Owners read and set a wall-hung solar inverter through this part, which also shuts its electronics off from rain and water jets; two people carry the unit, so weight counts, and 20,000 are built a year. From the case's middle (x), underside (y) and back (z), the case is 450 wide, ends at y 682 and has its rim at z 179.8, with foam squeezed to 4.2 on it that pushes with an assumed 0.03 N/mm² × 15,160 mm² = 455 N. Seven M5 screws at (0, 667), (±180, 667), (±213.5, 488) and (±213.5, 308) sit in cups with 12.58 mm knurls and 15 mm countersunk heads; a screen 80 × 56 at (0, 478), 5.5 mm lamps at x ±11/±33, y 514, and key stems at (±22.5, 426.5), (0, 414) and (0, 439) work through a glued front film; another cover adjoins at y 290, where a welded-on channel stiffens the edge.

Rain should run off before it reaches the foam, so the cover is a shallow pan whose skirt reaches back over the case. It is drawn from one sheet, which leaves no corner seams to weld and seal, and 20,000 a year carry the tool.

I use 5052 aluminium, 2 mm thick. It weighs 2 × 2.68 = 5.4 kg/m², against 9.4 for 1.2 mm steel, and doesn't rust at a scratch.

The pan is 464 wide and 22 deep. It clears the case's sides by 5 mm and overlaps them by almost 16. Corners of radius 20 are gentle for so shallow a draw. The lower edge has no skirt and is cut at y 290.75, which leaves a narrow gap to the next cover.

The seven 12.5 mm holes grip the cups' knurls, and their countersinks let the heads lie flush. The screen's window is 81 × 57, 0.5 mm clear all round. Lamps get 5.7 mm holes and keys 9 mm ones.

The model, in build123d:

```python
"""Upper cover."""

from build123d import *

def grid(xs, ys):
    return [(x, y) for y in ys for x in xs]


def row(middle, pitch, count):
    return [middle + pitch * (k - (count - 1) / 2) for k in range(count)]


COVER_W, COVER_H, COVER_DEPTH, COVER_CORNER = 464, 716, 22, 20
COVER_T = 2
COVER_EDGE = 4  # radius of the front edge
SPLIT, SPLIT_GAP = 290, 1.5
UPPER_SCREWS = grid(row(0, 180, 3), [667]) + grid(row(0, 427, 2), [488, SPLIT + 18])
CUP_HOLE = 12.5
CUP_HEAD = 15
CASE_H = 682
SCREEN_W = 78
SCREEN_H = 54
SCREEN_Y = 478
LAMP_D, LAMPS = 5.5, grid(row(0, 22, 4), [514])
KEY_Y = 426.5
KEYS = {"escape": (-22.5, KEY_Y), "up": (0, KEY_Y + 12.5), "down": (0, KEY_Y - 12.5), "enter": (22.5, KEY_Y)}
SCREEN_WINDOW, LAMP_HOLE, KEY_HOLE = (SCREEN_W + 3, SCREEN_H + 3, 1), LAMP_D + 0.2, 9  # in the cover
DOWN = (Align.CENTER, Align.CENTER, Align.MAX)


def drill(points, d, top, depth):
    with Locations(*[(x, y, top) for x, y in points]):
        Cylinder(d / 2, depth, align=DOWN, mode=Mode.SUBTRACT)


def countersink(points, d, head, top):
    with Locations(*[(x, y, top) for x, y in points]):
        CounterSinkHole(d / 2, head / 2, counter_sink_angle=90)


def cover_pan():
    """The drawn form that both covers share; its front lies on z = 0."""
    with BuildPart() as pan:
        with BuildSketch():
            with Locations((0, CASE_H / 2)):
                RectangleRounded(COVER_W, COVER_H, COVER_CORNER)
        extrude(amount=-COVER_DEPTH)
        fillet(pan.edges().group_by(Axis.Z)[-1], COVER_EDGE)
        offset(amount=-COVER_T, openings=pan.faces().sort_by(Axis.Z)[0])
    return pan.part


with BuildPart() as cover:
    add(cover_pan())
    split(bisect_by=Plane((0, SPLIT + SPLIT_GAP / 2, 0), z_dir=(0, 1, 0)))
    countersink(UPPER_SCREWS, CUP_HOLE, CUP_HEAD, 0)
    drill(LAMPS, LAMP_HOLE, 0, COVER_T)
    drill(KEYS.values(), KEY_HOLE, 0, COVER_T)
    with BuildSketch():
        with Locations((0, SCREEN_Y)):
            RectangleRounded(*SCREEN_WINDOW)
    extrude(amount=-COVER_T, mode=Mode.SUBTRACT)

result = cover.part
```
